- Holds a tie rod's end at a distance from the crank that moves it.
- Datum: the crank's inner face; distances run inward from it.
- Pin: an M8 bolt through crank, spacer and rod end. The shorter of the two bolts used is 40 mm under the head and also takes the 8 mm crank, the rod end's 12 mm ball and a 9.2 mm nut.
- The ball's end face is 10.4 mm across. The 8 mm tie rod's axis lies 6 mm beyond that face.
- The tie rod sweeps past a fixed bolt head that reaches 2.3 mm inward. Keep at least 5 mm between them.
- The rod pushes or pulls with up to 520 N while it lifts its load. A knock from below can bring 2,400 N, at which the rod buckles.
- Outdoors, among wet cuttings.
- 1,600 a year.

Length is the real choice. The tie rod's near side lies 2 mm beyond the ball's face, so the gap to the fixed head is the spacer's length less 0.3 mm. Five millimetres of air needs at least 5.3. The 40 mm bolt allows 10.8 at most before the nut loses thread. At 8 mm the gap is 7.7 mm, and the bolt still shows 2.8 mm beyond its nut.

A longer spacer would also bend the bolt more. With 14 mm from the crank to the ball's middle, 520 N makes 7.3 N m, or 233 MPa in the M8 thread. At 2,400 N the thread alone would fail, so the bolt must be tight enough for crank, spacer and ball to bend as one. That is to be tested.

The outside is 14 mm, which covers the ball's face all round. The bore is 8.3 mm. It is a plain ring, turned from free-cutting bar with 0.3 mm chamfers, tumbled and zinc plated.

The part in build123d (millimetres):

```python
"""Pin spacer."""

from math import acos, sin, tan
from build123d import *

PIN_HOLE = 8.3
PIN_SPACER = (14, 8)


def outline(corners):
    """A face through corners (x, y) or (x, y, radius); ("via", x, y) between two corners bends that side into an arc."""
    spots = []
    for before, corner, after in zip(corners[-1:] + corners[:-1], corners, corners[1:] + corners[:1]):
        if corner[0] == "via":
            spots.append((Vector(corner[1:]), True))
        elif len(corner) == 2:
            spots.append((Vector(corner), False))
        else:
            at, radius = Vector(corner[:2]), corner[2]
            back, on = (Vector(before[:2]) - at).normalized(), (Vector(after[:2]) - at).normalized()
            half = acos(back.dot(on)) / 2
            crown = at + (back + on).normalized() * (radius / sin(half) - radius)
            spots += [(at + back * (radius / tan(half)), False), (crown, True), (at + on * (radius / tan(half)), False)]
    edges = []
    for (a, a_via), (b, b_via), (c, _) in zip(spots, spots[1:] + spots[:1], spots[2:] + spots[:2]):
        if not a_via and (b - a).length > 1e-6:
            edges.append(Edge.make_three_point_arc(a, b, c) if b_via else Edge.make_line(a, b))
    face = Face(Wire(edges))
    return face if face.normal_at().Z > 0 else -face


def turned(corners):
    """A solid of revolution about z, from corners (r, z)."""
    return Solid.revolve(Plane.XZ * outline(corners), 360, Axis.Z)


def ring(outside, bore, length, lead=0.5):
    """A bush from z = 0 up, with its edges broken."""
    o, i = outside / 2, bore / 2
    return turned([(i, lead), (i + lead, 0), (o - lead, 0), (o, lead), (o, length - lead), (o - lead, length), (i + lead, length), (i, length - lead)])


with BuildPart() as spacer:
    add(ring(PIN_SPACER[0], PIN_HOLE, PIN_SPACER[1], 0.3))

result = spacer.part
```
